Four a year: the body of an oil-filled worm drive for rudder or flap, in seawater to 1,000 m, oil 0.2 bar over the sea. Origin: output axis (z) and wheel's mid-plane.

- Wheel 32.4 across. A 6900 bearing at z 10.5 to 16.5 carries 1,240 N. Encoder disc, 20 across, against z 21.5. Lid spigot 34, from z -18.5.
- Worm along x at y 22: 6901 at x -23 to -17, 608 at 15 to 22; thrust 600 N. The motor can enters from -x by an M33 x 1 thread, sealing on 30.
- A 4 mm stop pin on the shaft, at z 7.6, reaches radius 14. At mid-travel it points to -y. Stop it at 49° each way from there, at 9 N m.
- M10 x 1 ports for sensor gland and compensator beside the motor.
- A zinc anode, 16 across, on the -z face beside the lid, held by an M4 screw.
- The rudder's hangs by its +z face, the flap's by its +y face. The flap's room: y -19.5 to 40.5, z -27 to 27.

Since the oil balances the sea, the walls carry bearings and threads, not 10 MPa. A block of 6061-T6, 78 × 59.5 × 42.5 mm, can therefore go down to 2 mm beside the motor's thread. It is milled and hard anodised, with the anode's M4 thread (`BUTTON_HOLE`) masked: the anode protects the case only through bare metal.

The main cuts come from two directions. From the lid's side come a 34 mm chamber, the upper bearing's seat and the encoder's pocket. From the motor's end comes one stepped bore, each step smaller than the last, so both worm bearings line up. A step behind the 608 takes the worm's thrust one way; the motor can's nose takes it the other way. Both O-ring bores have 30° lead-ins.

The stops are two straight walls in the chamber's roof. The bearing's bore cuts their inner ends away, so the pin bears on its outer 3 mm, with 9 / 0.0124 = 730 N at 9 N m.

Three M4 threads on top and four on the side let the same case hang either way. A filling hole also gives access to the worm's set screw.

CAD program (build123d, mm):

```python
"""Actuator case."""

import math
from collections import namedtuple
from build123d import *

MODULE = 1.25
TEETH = 24
SHIFT = -0.4
WORM_D = 15
WHEEL_D = TEETH * MODULE
WORM_Y = (WORM_D + WHEEL_D) / 2 + SHIFT * MODULE
CASE_X, CASE_Y, CASE_Z = (-42, 36), (-19, 40.5), (-18.5, 24)
CHAMBER_D, CHAMBER_TOP, SENSOR_D, SENSOR_Z = 34, 6, 20, 21.5
WHEEL_PIN_D = 4
STOP_TOP = 11
STOP_ANGLE = 49
NEAR_BEARING_X = -23
FAR_BEARING_X = 15
SET_SCREW_X = -14.5
CAN_THREAD = 33
TOP_BEARING_Z = 10.5
SLIDE = 0.02
SENSOR_PORT = (-5, 15.8)
OIL_PORT = (-7.5, -6.5)
BUTTON_AT = (27, 28)
SENSOR_WAY = (5, 17.8)
TOP_MOUNTS, SIDE_MOUNTS = ((30, 0), (-2, 33), (-20, 3)), ((19, -14), (19, 18), (-7, -14), (-14, 18))
SIDES = (1, -1)
AFT = (1, 0, 0)
PORT = (0, -1, 0)
UP = (0, 0, 1)
DOWN = (0, 0, -1)
COARSE = {3: 0.5, 4: 0.7, 5: 0.8, 6: 1, 8: 1.25}
Bore = namedtuple("Bore", "at along d depth tap pitch tap_depth sink ream flat", defaults=(0, 0, 0, 0, 0, False))


def sin(degrees):
    return math.sin(math.radians(degrees))


def cos(degrees):
    return math.cos(math.radians(degrees))


def tan(degrees):
    return math.tan(math.radians(degrees))


def facing(at, z, x=None):
    """The place at a point whose z axis points along z."""
    return Plane(at, x_dir=x or ((0, 1, 0) if abs(Vector(z).X) > 0.9 else (1, 0, 0)), z_dir=z).location


def tapped(at, along, m, depth, pitch=None, through=0):
    pitch = pitch or COARSE[m]
    return Bore(at, along, round((m - pitch) * 20) / 20, through or depth + 3 * pitch, m, pitch, depth)


def drill(holes):
    """Cuts drilled, tapped, reamed and countersunk holes in the part that is being built."""
    tools = []
    for h in holes:
        r, wide = h.d / 2, (h.tap or h.ream or h.d) / 2
        lead = 0 if h.flat else 0.5
        mouth = [(h.sink / 2 + lead, -lead), (wide, h.sink / 2 - wide)] if h.sink else [(wide, -lead)]
        step = h.tap_depth or h.depth - 0.5
        rest = [(wide, step), (r, step)] if wide > r and step < h.depth else []
        points = [(0, -lead), *mouth, *rest, (r if rest else wide, h.depth), (0, h.depth + (0 if h.flat else r / tan(59)))]
        tools.append(Solid.revolve(Face(Wire.make_polygon([(a, 0, b) for a, b in points])), 360, Axis.Z).moved(facing(h.at, h.along)))
    add(tools, mode=Mode.SUBTRACT)


def turned(*corners):
    """The half section of a turned piece, from (diameter, z) or (diameter, z, chamfer) corners."""
    spots, points = [Vector(c[0] / 2, 0, c[1]) for c in corners], []
    for k, (spot, corner) in enumerate(zip(spots, corners)):
        points += [spot + (spots[j % len(spots)] - spot).normalized() * corner[2] for j in (k - 1, k + 1)] if len(corner) > 2 else [spot]
    return Face(Wire.make_polygon(points))


def rounded(corners, z=0, radius=0):
    """A flat face from (x, y) or (x, y, radius) corners."""
    spots, ends, edges = [Vector(c[0], c[1], z) for c in corners], [], []
    for k, (spot, corner) in enumerate(zip(spots, corners)):
        r = corner[2] if len(corner) > 2 else radius
        a, b = (spots[k - 1] - spot).normalized(), (spots[(k + 1) % len(spots)] - spot).normalized()
        half = a.get_angle(b) / 2
        ends.append((spot + a * (r / tan(half)), spot + b * (r / tan(half))))
        if r:
            edges.append(Edge.make_three_point_arc(ends[-1][0], spot + (a + b).normalized() * (r / sin(half) - r), ends[-1][1]))
    edges += [Edge.make_line(p[1], q[0]) for p, q in zip(ends, ends[1:] + ends[:1]) if (p[1] - q[0]).length > 1e-6]
    face = Face(Wire.combine(edges)[0])
    return face if face.normal_at().Z > 0 else -face


def prism(face, z0, z1):
    return Solid.extrude(face.moved(Location((0, 0, z0 - face.center().Z))), (0, 0, z1 - z0))


def oblong(xs, ys, radius):
    return rounded([(xs[0], ys[0]), (xs[1], ys[0]), (xs[1], ys[1]), (xs[0], ys[1])], radius=radius)


BEARINGS = {"6900": (10, 22, 6), "6901": (12, 24, 6), "6001": (12, 28, 8), "608": (8, 22, 7)}
LID_SCREWS = [(s * x, y) for x, y in ((14.5, -14.5), (19.5, 6.5)) for s in SIDES]
NEAR_END, FAR_END, TOP_BEARING_END = NEAR_BEARING_X + BEARINGS["6901"][2], FAR_BEARING_X + BEARINGS["608"][2], TOP_BEARING_Z + BEARINGS["6900"][2]
CASE_LID_HOLES = [tapped((x, y, CASE_Z[0]), UP, 3, 6.5) for x, y in LID_SCREWS]
FILL_HOLE = tapped((SET_SCREW_X, WORM_Y, CASE_Z[0]), UP, 5, 10, through=11)  # the worm's set screw is reached through it, and the oil goes in
BUTTON_HOLE = tapped((*BUTTON_AT, CASE_Z[0]), UP, 4, 7.5)
CASE_TOP_HOLES = [tapped((x, y, CASE_Z[1]), DOWN, 4, 7.5) for x, y in TOP_MOUNTS]
CASE_SIDE_HOLES = [tapped((x, CASE_Y[1], z), PORT, 4, 8.5) for x, z in SIDE_MOUNTS]
CASE_PORTS = [*(tapped((CASE_X[0], *p), AFT, 10, 10, 1) for p in (SENSOR_PORT, OIL_PORT)), Bore((CASE_X[0], *OIL_PORT), AFT, 5, 30), Bore((CASE_X[0], SENSOR_PORT[0], SENSOR_WAY[1]), AFT, SENSOR_WAY[0], 37)]
CAN_SEAL_D, CAN_TAP = 30, 9.5
WORM_BORES = [(CAN_THREAD - 1, -29.8, 0), (CAN_SEAL_D, NEAR_BEARING_X, 0.7), (BEARINGS["6901"][1] + SLIDE, NEAR_END + 0.1, 0.5),
              (BEARINGS["608"][1] + SLIDE, FAR_END + 0.1, 0.4), (16, FAR_END + 2, 0)]  # diameter, the x at which it ends, and the width of its 30 degree lead-in
TOP_SEAT_D = BEARINGS["6900"][1] + SLIDE


def case_plan():
    return oblong(CASE_X, CASE_Y, 1.5)


def stop_plan():
    """The room of the output shaft's pin, whose two straight walls are the stops."""
    apex = WHEEL_PIN_D / 2 / sin(STOP_ANGLE)
    left, right = ((s * CHAMBER_D * sin(STOP_ANGLE), apex - CHAMBER_D * cos(STOP_ANGLE)) for s in (-1, 1))
    with BuildSketch() as plan:
        Polygon((0, apex), left, (0, -CHAMBER_D), right, align=None)
        Circle(CHAMBER_D / 2 - 0.2, mode=Mode.INTERSECT)
        fillet([v for v in plan.vertices() if v.Y < 0], 3.4)
        Circle(SENSOR_D / 2 + 0.1)
    return plan.sketch.face()


def worm_bores():
    """The half section of the worm's stepped bore."""
    corners, start = [(0, CASE_X[0]), (CAN_THREAD, CASE_X[0]), (CAN_THREAD, CASE_X[0] + CAN_TAP)], CASE_X[0] + CAN_TAP
    for d, end, lead in WORM_BORES:
        corners += [*([(d + 2 * lead, start)] if lead and d + 2 * lead < corners[-1][0] else []), (d, start + lead / tan(30)), (d, end)]
        start = end
    return turned(*corners, (0, start))


with BuildPart() as case:
    add(prism(case_plan(), *CASE_Z))
    revolve(turned((0, CASE_Z[0]), (CHAMBER_D + 1.6, CASE_Z[0]), (CHAMBER_D, CASE_Z[0] + 0.8 / tan(30)), (CHAMBER_D, CHAMBER_TOP), (TOP_SEAT_D + 0.8, CHAMBER_TOP), (TOP_SEAT_D, CHAMBER_TOP + 0.4 / tan(30)),
                   (TOP_SEAT_D, TOP_BEARING_END + 0.1), (SENSOR_D + 0.2, TOP_BEARING_END + 0.1), (SENSOR_D + 0.2, SENSOR_Z), (0, SENSOR_Z)), Axis.Z, mode=Mode.SUBTRACT)
    add(prism(stop_plan(), CHAMBER_TOP - 1, STOP_TOP), mode=Mode.SUBTRACT)
    add(Solid.revolve(worm_bores(), 360, Axis.Z).moved(facing((0, WORM_Y, 0), AFT)), mode=Mode.SUBTRACT)
    for h in CASE_PORTS:
        drill([h])
    drill([*CASE_LID_HOLES, FILL_HOLE, BUTTON_HOLE, *CASE_TOP_HOLES, *CASE_SIDE_HOLES])

result = case.part
```
